Every joint of a robot arm has one of these pins, which stops the motor when power fails: a spring lifts it 3 mm out of its well, between the arms of a steel star that turns from 1 to 2.5 mm above the well's mouth. The well is 7 mm wide (6.8 mm in its last 0.5 mm) and 8.4 mm deep, with a 0.5 mm chamfer at the mouth; the spring, 3.6 mm across, needs 5.1 mm of length while the pin is held level with the mouth by a 3 mm rod, whose axis lies 2.5 mm beside the pin's. The star strikes the pin's side with up to 75 N, and the pin has only about 2 ms to rise, so it must be light. With six to an arm, 18,000 are needed a year.

Blows from a steel star call for a hard surface, and the sliding fit for a true one. The pin is turned from 42CrMo4, hardened to 50 HRC and ground to 6.94 mm.

At 7.8 mm long it leaves 0.6 mm under it when lowered. The spring needs 5.1 mm, so it stands in a pocket 4 mm wide and 4.5 mm deep, which also brings the pin down to 1.9 g.

Raised by 3 mm, the full diameter reaches 2.7 mm above the mouth, past the star's upper face in spite of the 0.3 mm chamfer. Inside the well 3.9 mm stays guided. The rod pushes off centre, but at a friction of 0.3 the pin would jam only from an offset of 3.9 / (2 × 0.3) = 6.5 mm, and the rod's is 2.5 mm. The top is flat, so the rod needs no exact alignment.

The part in build123d (millimetres):

```python
"""Brake pin."""

import math
from build123d import *

PIN_D = 7
PIN_LEN = 7.8
PIN_PLAY = 0.06
PIN_EDGE = 0.3
PIN_POCKET = 4.5
PIN_POCKET_D = 4


def chamfered(profile):
    """The corners of a half section of (radius, z) or (radius, z, chamfer)."""
    corners = []
    for k, p in enumerate(profile):
        if len(p) == 2:
            corners.append(p)
            continue
        for q in (profile[k - 1], profile[(k + 1) % len(profile)]):
            f = p[2] / math.dist(p[:2], q[:2])
            corners.append((p[0] + (q[0] - p[0]) * f, p[1] + (q[1] - p[1]) * f))
    return corners


def section(profile):
    with BuildSketch(Plane.XZ) as half:
        with BuildLine():
            Polyline(*chamfered(profile), close=True)
        make_face()
    return half.sketch


def brake_pin_profile(stock=0):
    """It stands on its spring in the well, whose wall takes the star's blow; the rod only bears on its flat top, outside the star's tips."""
    r = (PIN_D - PIN_PLAY) / 2 + stock
    return [(0, PIN_POCKET - PIN_LEN), (PIN_POCKET_D / 2, PIN_POCKET - PIN_LEN), (PIN_POCKET_D / 2, -PIN_LEN), (r, -PIN_LEN, 0.4 + stock), (r, 0, PIN_EDGE + stock), (0, 0)]


profile = brake_pin_profile()

with BuildPart() as part:
    revolve(section(profile), Axis.Z)

result = part.part
```
